One fixed ring has to serve two drag stages of a turbomolecular pump, one on its outside and one on its inside. Gas comes in under a spinning outer tube, climbs between tube and ring, crosses the top, descends along an inner tube and leaves through the floor inside the ring.

From the floor of its seat:

- Seat in the 6061 aluminium base: 96 mm bore, 5 mm deep; above it the base is open to 61 mm radius.
- Outer tube: 101 mm bore. Inner tube: 88 mm outside. Both reach down to 9 mm.
- Rotor hub: underside at 48 mm.

The tubes turn at 60,000 rpm, clockwise seen from above. They grow by up to 0.06 mm on the radius and may swing 0.08 mm in a shock, plus some give in the bearing's rubber mounts. The gas gets denser along its path, and the outlet sees up to 5 mbar. Quantity: 1,500 a year.

The two tubes leave 6.5 mm of radius for both stages. That divides into a 0.4 mm gap on each side, grooves 1.8 mm deep outside and 1.2 mm inside, and 2.7 mm of metal between their roots. The inner grooves are shallower because the gas there is denser. After growth and a shock the inner gap is still 0.4 - 0.06 - 0.08 = 0.26 mm, before the rubber gives.

Each side has ten grooves with a lead of 80 mm, 6 mm wide along the axis with 2 mm lands. The outer ones are left-handed, so the clockwise tube drags gas up. The inner ones are right-handed and send it down.

The ring is turned from 6061-T6 and the grooves are chased. Its foot is 96.1 mm across, less than the 96.6 mm at the outer groove roots, so those grooves run out freely above it. The foot is shrunk into the base with 0.05 mm on the radius. As both are the same alloy, heat does not loosen it.

At 45 mm high, the ring leaves a 3 mm passage under the hub.

The model, in CadQuery:

```python
"""Inner drag stator."""

import cadquery as cq

SHRINK = 0.05
DRAG_GAP, DRAG_LEAD, DRAG_STARTS, DRAG_WIDTH = 0.4, 80, 10, 6
OUTER_SLEEVE_R = 52
INNER_SLEEVE_R = 44
SLEEVE_T = 1.5
SUMP_R = 48
MIDDLE_LAND = OUTER_SLEEVE_R - SLEEVE_T - DRAG_GAP
INNER_LAND = INNER_SLEEVE_R + DRAG_GAP
MIDDLE_ROOT = MIDDLE_LAND - 1.8
INNER_ROOT = INNER_LAND + 1.2
INNER_DRAG_H = 45
INNER_DRAG = [(SUMP_R - 0.3, 0), (SUMP_R + SHRINK, 0.8), (SUMP_R + SHRINK, 8), (MIDDLE_LAND, 10), (MIDDLE_LAND, INNER_DRAG_H)]


def section(outside, inside):
    """Half the section of a turned piece; inside is the radius of a plain bore."""
    bore = [(inside, outside[-1][1]), (inside, outside[0][1])]
    return cq.Workplane("XZ").polyline([*outside, *bore]).close()


def groove(root, low, width, mouth):
    return section([(mouth, low), (mouth, low + width)], root)


def helical_groove(root, mouth, low, high, left=False):
    """One start of a drag stage, running out at both ends."""
    start = low - DRAG_LEAD / DRAG_STARTS
    helix = cq.Wire.makeHelix(DRAG_LEAD, high - start + 1, root, center=cq.Vector(0, 0, start), lefthand=left)
    return groove(root, start, DRAG_WIDTH, mouth).sweep(cq.Workplane(obj=helix), isFrenet=True)


rising = helical_groove(MIDDLE_ROOT, MIDDLE_LAND + 1, 0, INNER_DRAG_H, left=True)
falling = helical_groove(INNER_ROOT, INNER_LAND - 1, 0, INNER_DRAG_H)

part = section(INNER_DRAG, INNER_LAND).revolve(360, (0, 0, 0), (0, 1, 0))
for i in range(DRAG_STARTS):
    angle = i * 360 / DRAG_STARTS
    part = part.cut(rising.rotate((0, 0, 0), (0, 0, 1), angle))
    part = part.cut(falling.rotate((0, 0, 0), (0, 0, 1), angle))

result = part
```
